The front of a drone's camera pod needs a frame that holds a clear window in front of the lens and gives the camera its face. Buyers see it first, so no screws or gate marks should show.

Measure forward from the pod's flat nose, on the lens axis. The nose is 21.4 mm wide and 17.4 mm high, with rounded sides. It has a hole 11 × 10.5 mm with 3.5 mm corners. The lens barrel is 7 mm across and ends 1.1 mm ahead of the nose. The window is a rounded rectangle, 16 × 12.2 mm before a 0.4 mm flat on its upper edge, and 1.1 mm thick, with a 0.2 mm film of the full outline behind it. Its face should lie slightly below the frame, so that it isn't scratched when the camera is set down on it.

The only load is a fingertip wiping the window. Dry outdoor use; 30,000 a year.

ABS moulds with a clean visible surface and glues well, and a wiped window asks for no stronger plastic.

The bezel stands 3 mm ahead of the nose. It is 20.6 × 16.4 mm at the back, just inside the nose's outline, and tapers toward the front, where the outer edge is rounded by 0.5 mm.

The window's pocket is 16.2 × 12.4 mm and 1.6 mm deep. Film and window take 1.3 mm of that, so the window lies 0.3 mm below the rim. The 1.4 mm floor behind them has an 8 mm hole, which clears the lens barrel by 0.5 mm all round.

A spigot 1 mm long fits the nose's hole with less than 0.1 mm a side. It centres the frame while the glue sets. The gate goes on a corner of this spigot, where the pod hides it.

The model, in CadQuery:

```python
"""Bezel. The origin is on the camera's tilt axis, 14 mm behind the pod's flat nose; -y points forward along the lens axis, and z up."""

from math import cos, pi, sin
import cadquery as cq

WALL = 1.0
POD_FRONT_ROWS = [(0, 17.3, 13.5), (-3.5, 16.9, 13.2), (-7, 15.8, 12.4), (-10, 14.1, 11.2), (-12.3, 12.3, 9.9), (-14, 10.7, 8.7)]
BEZEL_SIZE = (10.3, 8.2)
WINDOW_SIZE = (8.1, 6.2)
LENS_FACE = -17
WINDOW_SUNK = 0.3
SNOUT_HOLE = (12, 10.5)
MASK_THICK = 0.2


def oval(y, half_w, half_h, full):
    """A rounded outline across the line of sight; full: 2 an ellipse, more is squarer, above and below."""
    points = []
    for k in range(32):
        c, s = cos(2 * pi * k / 32), sin(2 * pi * k / 32)
        n = full[0] if s > 0 else full[1]
        r = (abs(c) ** n + abs(s) ** n) ** (-1 / n)
        points.append(cq.Vector(half_w * r * c, y, half_h * r * s))
    points = points[24:] + points[:24]
    return cq.Wire.assembleEdges([cq.Edge.makeSpline(points, periodic=True, parameters=list(range(33)))])


def make_bezel():
    nose = POD_FRONT_ROWS[-1][0]
    body = cq.Solid.makeLoft(
        [
            oval(nose, *BEZEL_SIZE, (2.5, 2.7)),
            oval(LENS_FACE, BEZEL_SIZE[0] - 0.7, BEZEL_SIZE[1] - 0.5, (2.7, 3)),
        ],
        True,
    )
    bezel = cq.Workplane(obj=body).faces("<Y").edges().fillet(0.5)

    spigot = (
        cq.Workplane("XZ", origin=(0, nose, 0))
        .rect(SNOUT_HOLE[0] - 1.15, SNOUT_HOLE[1] - 0.15)
        .extrude(-WALL)
        .edges("|Y")
        .fillet(3.45)
    )
    window = cq.Solid.extrudeLinear(
        oval(LENS_FACE - 1, *WINDOW_SIZE, (3.2, 3.2)),
        [],
        cq.Vector(0, 1 + WINDOW_SUNK + WALL + 0.1 + MASK_THICK, 0),
    )
    bore = cq.Workplane("XZ", origin=(0, LENS_FACE, 0)).circle(8 / 2).extrude(-(nose + 2 - LENS_FACE))

    return bezel.union(spigot).cut(cq.Workplane(obj=window)).cut(bore)


result = make_bezel()
```
